A wheelchair rider rests both feet on this piece, and folds it up by 90 degrees to get in or out.

- Datum: its pivot axis, an M8 bolt through each of two uprights.
- The uprights' outer faces are 279 mm apart, with 1.6 mm friction washers on them.
- The uprights are 19 mm square and end 34 mm below the pivot; the piece swings round their ends.
- An 8 mm stop pin stands out from each upright, 24 mm below the pivot.
- Let down, it may reach 50 mm behind the pivot, where a gearbox moves.
- Folded, it may reach 215 mm above the pivot.
- Load: 1,000 N, 104 mm ahead of the pivot.
- Wet shoes; no hole may trap a finger.
- One per chair, ten chairs a year.

Floor, pivots and stops can all come from one sheet, so I fold a tray from 3.42 mm 5052-H32. Its two cheeks stand 282 mm apart, outside the washers. The sole lies 40 mm below the pivot, from 200 mm ahead of it to 36 mm behind.

Resting freely on its cheeks, a flat floor would sag about 8.5 mm under 1,000 N in the middle. A 20 mm lip down at the toe and another up at the heel stiffen it.

Each cheek has an arc slot of 24 mm radius whose ends meet the stop pin after 90 degrees. Let down, a slot's end takes 1,000 × 104/(2 × 24) = 2.2 kN, or 79 MPa on the sheet's edge. Twenty holes of 7.5 mm drain the floor and give grip, and are too small for a finger. It is anodised.

The model, in build123d:

```python
"""Footplate. As it lies when let down: the underside on z = 0, the toe toward -x, the pivot above the origin. A lip down at the toe and one up at the heel stiffen it."""

from build123d import *

SHEET_L = 3.42
BEND_R = 4  # the usual inside radius of folded sheet
HANGER_W = 19.05
HANGER_Y = 130
STEP_T, STEP_OUT, STEP_L, STEP_HEEL, STEP_PIN, STEP_WASHER = SHEET_L, 40, 200, 36, 24, 1.6
STEP_LIP = 20
STEP_HOLE = 7.5
STEP_HALF = HANGER_Y + HANGER_W / 2 + STEP_WASHER


def outline(*corners):
    """A face through corners (x, y) or (x, y, radius)."""
    face = Face(Wire.make_polygon([Vector(*c[:2]) for c in corners]))
    for x, y, r in (c for c in corners if len(c) == 3):
        face = face.fillet_2d(r, [face.vertices().sort_by_distance((x, y, 0))[0]])
    return face if face.normal_at().Z > 0 else -face


def folded(line, t, r=BEND_R):
    """The section of a folded sheet: it lies to the left of the line, with inside radius r."""
    points = [Vector(*p) for p in line]
    ways = [(b - a).normalized() for a, b in zip(points, points[1:])]
    right, left = [], []
    for k, p in enumerate(points):
        a, b = ways[max(k - 1, 0)], ways[min(k, len(ways) - 1)]
        q = p + (a + b).rotate(Axis.Z, 90) * (t / (1 + a.dot(b)))
        turn = a.cross(b).Z
        radii = [(r + t,), (r,)] if turn > 1e-6 else [(r,), (r + t,)] if turn < -1e-6 else [(), ()]
        right.append((p.X, p.Y, *radii[0]))
        left.append((q.X, q.Y, *radii[1]))
    return outline(*right, *left[::-1])


def arc_slot(centre, r, start, sweep, w):
    """A slot along an arc, counter-clockwise from the angle start."""
    spot = lambda radius, share, ahead=0: Vector(centre) + Vector(radius, ahead).rotate(Axis.Z, start + share * sweep)
    outer, inner = ([spot(r + s * w / 2, share) for share in (0, 0.5, 1)] for s in (1, -1))
    arcs = [outer, (outer[2], spot(r, 1, w / 2), inner[2]), inner[::-1], (inner[0], spot(r, 0, -w / 2), outer[0])]
    return Face(Wire([Edge.make_three_point_arc(*arc) for arc in arcs]))


half, pivot, clear = STEP_HALF + STEP_T, STEP_OUT + STEP_T, STEP_T + BEND_R + 2
toe, heel = clear - STEP_L, STEP_HEEL - clear
side = outline((toe, 0), (heel, 0), (heel, clear), (STEP_HEEL, clear), (STEP_HEEL, pivot + 13, 10), (-30, pivot + 13, 20), (-120, 26, 30), (toe, 19, 6))
lips = folded([(STEP_T - STEP_L, STEP_T - STEP_LIP), (STEP_T - STEP_L, 0), (STEP_HEEL, 0), (STEP_HEEL, STEP_LIP)], STEP_T)
with BuildPart() as part:
    extrude(Plane.YZ * folded([(-half, pivot + 13), (-half, 0), (half, 0), (half, pivot + 13)], STEP_T), STEP_L, both=True)
    extrude(Plane.XZ * side, half, both=True, mode=Mode.INTERSECT)
    extrude(Plane.XZ * lips, STEP_HALF - BEND_R, both=True)
    with BuildSketch(Plane.XZ):
        with Locations((0, pivot)):
            Circle(8.2 / 2)
        add(arc_slot((0, pivot), STEP_PIN, -90, 90, 8.2))  # its ends stop the plate, up and down
    extrude(amount=half, both=True, mode=Mode.SUBTRACT)
    with BuildSketch():
        with Locations(((STEP_HEEL - STEP_L) / 2, 0)):
            with GridLocations(42, 66, 5, 4):
                Circle(STEP_HOLE / 2)  # grip and drain, too small for a finger
    extrude(amount=STEP_T, mode=Mode.SUBTRACT)

result = part.part
```
